- Fixed core of a drone's outrunner motor. Heights are from its mounting face.
- Carries a bonded stator: 38 mm bore, 62 mm outside, from 9 to 24 mm. Its coils overhang 3 mm at each end and begin 21.8 mm from the axis.
- Holds two 10 x 22 x 6 mm bearings, at 2 to 8 mm and 18 to 24 mm, loaded from below. Spacers 10 mm long stand between their outer rings and between their inner rings. Their outer rings are fixed with retaining compound.
- The mount has a pilot 21.9 mm across and 1.9 mm high, with an 18.5 mm opening, and four M4 screws on a 30 mm circle that reach 6 mm in.
- Three 4 mm leads rise 25.5 mm from the axis, 6.5 mm apart.
- The spinning bell's underside is at 28.5 mm; above the upper bearing its shaft is 12 mm thick.
- Lift is 91 N, pulling the bearings upward. Torque peaks at 3 N m.
- Open to dust and spray. 1,200 a year.

Stator and bearings must share one axis, so this is a turned part in 6061, which also carries heat from the windings to the mount. The stator seat and the bearing bore are finished in one chucking: the bar is held beyond the lip, the bore is cut from the mounting face and the seat with a grooving tool behind the flange, and only then is the part cut off.

The 22.02 mm bore runs from the mounting face up to a 2 mm lip with a 19 mm opening. Both bearings enter from below, and lift pulls them against the lip: 91 N over its root, pi x 22 x 2 mm, is under 1 MPa. The mount's pilot enters the same bore, centres the motor and keeps the bearings in.

The stator seat is 37.96 mm, which leaves a thin glue film, with a shoulder at 9 mm. Below it the body is 41 mm across and clears the coils. The 62 mm flange is 3 mm thick, which leaves 3 mm under them.

Four M4 threads are 7.5 mm deep. Four curved windows, 7 mm wide, repeat every quarter turn; one passes the leads.

The part in CadQuery (millimetres):

```python
"""Motor base. The mounting face is at z = 20, so heights here are 20 more than those measured from it."""

import math
import cadquery as cq

PITCH = {3: 0.5, 4: 0.7, 5: 0.8, 6: 1}
MOUNT_TOP = 20
PHASE_X = 25.5
STATOR_D = 62
STATOR_BORE = 38
STATOR_FROM = 29
STATOR_TO = 44
BEARING_D = 22
HOUSING = BEARING_D + 0.02
MOTOR_CIRCLE, BASE_THREAD, BASE_FLANGE, BASE_WINDOW = 30, 7.5, 3, (7, 26)


def polar(radius, angle):
    return radius * math.cos(math.radians(angle)), radius * math.sin(math.radians(angle))


MOTOR_SCREWS = [polar(MOTOR_CIRCLE / 2, 45 + 90 * i) for i in range(4)]
STATOR_SEAT = STATOR_BORE / 2 - 0.02
MOTOR_BASE = ([(STATOR_D / 2 - 0.3, MOUNT_TOP), (STATOR_D / 2, MOUNT_TOP + 0.3), (STATOR_D / 2, MOUNT_TOP + BASE_FLANGE), (20.5, MOUNT_TOP + BASE_FLANGE), (20.5, STATOR_FROM),
               (STATOR_SEAT, STATOR_FROM), (STATOR_SEAT, STATOR_TO - 0.5), (STATOR_SEAT - 0.5, STATOR_TO), (14, STATOR_TO), (13, STATOR_TO + 2)],
              [(HOUSING / 2 + 0.4, MOUNT_TOP), (HOUSING / 2, MOUNT_TOP + 0.4), (HOUSING / 2, STATOR_TO), (9.5, STATOR_TO), (9.5, STATOR_TO + 2)])


def turned(outside, bore):
    """The body that an outline and its bore sweep about z."""
    return cq.Workplane("XZ").polyline(outside + bore[::-1]).close().revolve(360, (0, 0, 0), (0, 1, 0))


def tapped(points, d, deep):
    """The room of blind tapped holes that run up from the mounting face; they are drilled three pitches deeper."""
    holes = cq.Workplane("XY", origin=(0, 0, MOUNT_TOP)).pushPoints(points)
    thread = holes.circle(d / 2).extrude(deep)
    core = holes.circle((d - PITCH[d]) / 2).extrude(deep + 3 * PITCH[d], combine=False)
    return thread.union(core)


def kidneys(count, radius, width, angle):
    inner, outer = radius - width / 2, radius + width / 2
    slots = cq.Workplane("XY", origin=(0, 0, MOUNT_TOP))
    for i in range(count):
        middle = 360 * i / count
        start, end = middle - angle / 2, middle + angle / 2
        slots = (
            slots.moveTo(*polar(inner, start))
            .threePointArc(polar(inner, middle), polar(inner, end))
            .tangentArcPoint(polar(outer, end), relative=False)
            .threePointArc(polar(outer, middle), polar(outer, start))
            .tangentArcPoint(polar(inner, start), relative=False)
            .close()
        )
    return slots


result = (
    turned(*MOTOR_BASE)
    .cut(kidneys(4, PHASE_X, *BASE_WINDOW).extrude(BASE_FLANGE))
    .cut(tapped(MOTOR_SCREWS, 4, BASE_THREAD))
)
```
